A shaft behind the poles of a hand-operated switch passes the lever's push to two cranks. Lengths are from the middle pole, left negative.

- It turns about 60 degrees in two 3 mm bracket plates, inner faces at ±125 mm, with holes made to suit the shaft. It must not wander endways by more than 1 mm.
- Cranks 3 mm thick at ±42.5 mm and one 4 mm thick at −174 mm, all fixed to it for good and bored to suit.
- Worst load, from 250 N on the lever with the blades seized: 2.6 kN across the shaft at the −174 mm crank, with 61 Nm of torque. Nothing may stay bent.
- The right end may reach 150 mm.
- Indoors, used rarely, 4,000 a year.

The crank at −174 mm hangs 47.5 mm outside its bracket, and that overhang sets the diameter. In a 14 mm bar, 2.6 kN x 47.5 mm would give 458 MPa, or 498 with the torsion. S355 welds well but yields at 355, so a 14 mm shaft would stay bent. At 16 mm the 498 comes down to 334. The shaft is therefore 16 mm bright bar, sawn to 313 mm.

The designers of the brackets and cranks are asked for holes of 16.5 mm and 16.2 mm to suit. The screws in the brackets' feet go in from the front, close past the shaft. They are asked to stand 28 mm apart instead of 26, in the mounting plate too, since at 26 their 12 mm washers would catch on a 16 mm bar by 1 mm.

No turning is needed. Endways it is held by small nibs staked up from the surface, 1.5 mm high, on two opposite sides just inside each bracket. They leave 0.4 mm of play at each end. The inner cranks must go on before staking, since they cannot pass the nibs. The left bracket must be on before the outer crank is welded, since it can pass neither.

The bar runs 2 mm past the outer crank for its fillet weld, and 7 mm past the right bracket. Paint follows the welding.

CAD program (OpenSCAD, mm):

```openscad
// Shaft.

$fn = 96;

PLAY = 0.2;
SHAFT_D = 16;
SHAFT_LEFT = -178;
SHAFT_RIGHT = 135;
BRACKET_T = 3;
BRACKET_X = 128;
DENT_D = 8;
DENT_DEPTH = 0.8;
NIB_L = 2;
NIB_W = 5;
NIB_H = 1.5;
NIB_X = BRACKET_X - BRACKET_T - 2 * PLAY;

// Places its children at -x and x, on the top and the bottom of the shaft
module at_nibs(x) {
    for (a = [0, 180], side = [-1, 1])
        rotate([a, 0, 0])
            translate([side * x, 0, 0])
                children();
}

module shaft() {
    difference() {
        translate([SHAFT_LEFT, 0, 0])
            rotate([0, 90, 0])
                cylinder(d = SHAFT_D, h = SHAFT_RIGHT - SHAFT_LEFT);
        at_nibs(NIB_X - NIB_L - DENT_D / 2 + 0.5)
            translate([0, 0, SHAFT_D / 2 - DENT_DEPTH])
                cylinder(d = DENT_D, h = SHAFT_D);
    }
    // Nibs, staked up from round dents, locate it between the brackets
    at_nibs(NIB_X - NIB_L / 2)
        translate([-NIB_L / 2, -NIB_W / 2, 0])
            cube([NIB_L, NIB_W, SHAFT_D / 2 + NIB_H]);
}

shaft();
```
